A rolling deck carries a stack of sheets of up to 2,000 kg. This member closes its frame at each end.

- The frame is 1,550 mm wide and 3,050 mm long over its outer faces.
- The side members are mild steel tube, 76.2 mm wide and 127 mm high, with a 4.76 mm wall. Their ends can still be cut to suit.
- Separate bearers carry the stack, so it does not rest on this member.
- At one end, three upright pins stand on the top face and locate the stack. A fork truck may push the stack against one of them with 2 kN, 130 mm above that face. Each pin screws into a steel pad, 44 mm square and 19 mm thick, which is welded to that face 2 mm in from the frame's outer side.
- The frame must stay square, and no dust or water should collect inside it.
- Two for each deck, 120 a year.

This member keeps the frame square and takes the pushes on the pins. I saw it from the same 76.2 x 127 x 4.76 mm S235 tube as the sides, so the tops line up and one size of stock serves the whole frame.

Both ends are mitred at 45 degrees: 1,550 mm long outside and 1,397.6 mm inside. With the sides cut to match, the joint is welded round the whole section, and all four tubes close each other without end caps. A square butt joint would leave open ends.

A push of 2 kN on the middle pin bends the tube sideways to about 16 MPa. The same push, 130 mm above the top face, also twists it, but a closed tube takes that twist with only a few MPa of shear. An open channel would twist far more. The top wall works hardest, where the pin's pad tips on it with 2 kN x 130 mm = 260 N m. At the steel's yield of 235 MPa, a strip of this wall only as long as the pad bears about 300 N m before it folds, and the wall on either side helps, so 4.76 mm holds. The tube has no holes, so it stays sealed once welded.

CAD program (CadQuery, mm):

```python
"""Lower deck end."""

import cadquery as cq

T5 = 4.76
TUBE_W = 76.2
TUBE_H = 127
LOWER_X = 775


def box_tube(w, h, wall, long, mitred=False):
    """Rectangular hollow section along z, centred; mitred ends leave it longest at +x."""
    bore = cq.Workplane("XY").box(w - 2 * wall, h - 2 * wall, long).edges("|Z").fillet(wall)
    body = cq.Workplane("XY").box(w, h, long).edges("|Z").fillet(2 * wall).cut(bore)
    for end in (-1, 1) if mitred else ():
        mitre = (
            cq.Workplane("XZ")
            .polyline([(w, end * (long + w) / 2), (-w, end * (long - 3 * w) / 2), (-w, end * (long + w) / 2)])
            .close()
            .extrude(h, both=True)
        )
        body = body.cut(mitre)
    return body


result = box_tube(TUBE_W, TUBE_H, T5, 2 * LOWER_X, mitred=True)
```
